Please design the closing panel for the long rear side of a shaker housing. It keeps hands and loose parts away from springs and motors, and comes off for service.

Z 0 is the underside of the 12 mm chassis plate; X 0 is its middle.
- The panel lies against the plate's long edge, which has M3 threads at X −156, 0 and 156, Z 6.
- Beyond X ±192 the plate runs outward as mounting feet, with their top at Z 12.
- A support slab lies under everything at Z 0.
- The end panels have their outer faces at X ±248.
- The tray floor above overhangs the panel and comes down to Z 101 at the lowest point of its stroke.
- Under that floor the tray frame moves with it, at Z 96 to 106 when at rest. Its long sides run 2 mm behind the panel's inner face and shift up to 1.5 mm toward it.

No load but a hand leaning on it. Indoors, visible, 200 a year.

The panel only has to close an opening, so it stays flat: 4 mm 5052 aluminium sheet, laser cut, with no bends.

The leaning hand sets the thickness. The panel is held only along its foot and stands 85 mm free above the plate, so 50 N on the upper edge would bend a 2 mm sheet in by at least 0.168 × 50 × 85² / 52 400 = 1.2 mm, and the shifting tray frame leaves it only 0.5 mm. At 4 mm it is eight times as stiff and bends by 0.168 × 50 × 85² / 419 000 = 0.14 mm. Midway between two screws, 78 mm from each, it also twists by 25 × 85 × 78 / (26 300 × 96 × 4³ / 3) = 0.0031 rad, or 0.26 mm at the upper edge. Together that is about 0.4 mm, which just clears the frame.

The extra 2 mm lies on the outside, so the gap to the tray frame stays as it is. The screws are M3 × 10 and reach 6 mm into the plate.

It is 496 mm long, flush with the outer faces of the end panels. It runs from Z 1 to Z 97. The 1 mm below keeps it off the slab, and the 4 mm above keeps the tray floor from striking it at the bottom of the stroke.

At both lower corners a notch starts at X ±191 and rises to Z 12.5, so the panel passes over the feet with 0.5 mm to spare. Three 3.4 mm holes at Z 6 meet the chassis threads. The upper edge also has two narrow slits at X ±176.

The panel is too long for the 300 mm tumbling barrel, so its long edges are broken by 0.3 mm with a brush. It is then powder coated.

CAD program (CadQuery, mm):

```python
"""Rear panel."""

import cadquery as cq

CLEARANCE = {3: 3.4, 4: 4.5, 5: 5.5, 6: 6.6, 8: 9}
SHEET = 2  # the end panels, and the width of the slits
REAR_T = 4  # this panel; held only along its foot, 2 would bend into the tray frame under a hand
EDGE_BREAK, SHORT_EDGE = 0.3, 20  # cut edges that a hand meets are broken; short ones out of its way are drawn square
BASE_T = 20
RIDE = 5  # the machine's base plate stands this far above the ground, on levelling screws
DECK = RIDE + BASE_T
MOUNT_H = 30
SLAB_Z = DECK + MOUNT_H
SLAB = (524, 306, 25)
CHASSIS_Z = SLAB_Z + SLAB[2]
CHASSIS = (492, 266, 12)
EAR_X = 192
CHASSIS_TOP = CHASSIS_Z + CHASSIS[2]
HOUSING_Z, HOUSING_TOP = CHASSIS_Z + 1, 177
HOUSING_X = CHASSIS[0] / 2 + SHEET
HOUSING_SCREW_Z = CHASSIS_Z + 6
SIDE_SCREWS = (-156, 0, 156)
BOARD_Z = 132


def housing_side():
    """The panel lying flat: X runs along it, Y is up and Z points outward from its inner face. The origin is 52 above the underside of the chassis plate, so Y 0 here is Z 52 in the brief."""
    low, high, ear = HOUSING_Z - BOARD_Z, HOUSING_TOP - BOARD_Z, CHASSIS_TOP + 0.5 - BOARD_Z
    foot_x = EAR_X - 1
    return (
        cq.Workplane("XY")
        .polyline([
            (-foot_x, low),
            (foot_x, low),
            (foot_x, ear),
            (HOUSING_X, ear),
            (HOUSING_X, high),
            (-HOUSING_X, high),
            (-HOUSING_X, ear),
            (-foot_x, ear),
        ])
        .close()
        .extrude(REAR_T)
        .faces(">Z")
        .workplane(origin=(0, 0, REAR_T))
        .pushPoints([(-176, high), (176, high)])
        .slot2D(9, SHEET, 90)
        .cutThruAll()
        .faces(">Z")
        .workplane(origin=(0, 0, REAR_T))
        .pushPoints([(x, HOUSING_SCREW_Z - BOARD_Z) for x in SIDE_SCREWS])
        .hole(CLEARANCE[3])  # for M3 x 10
    )


panel = housing_side()

result = (
    panel.faces("<Z or >Z")
    .edges("%LINE")
    .filter(lambda edge: edge.Length() > SHORT_EDGE)
    .chamfer(EDGE_BREAK)
)
```
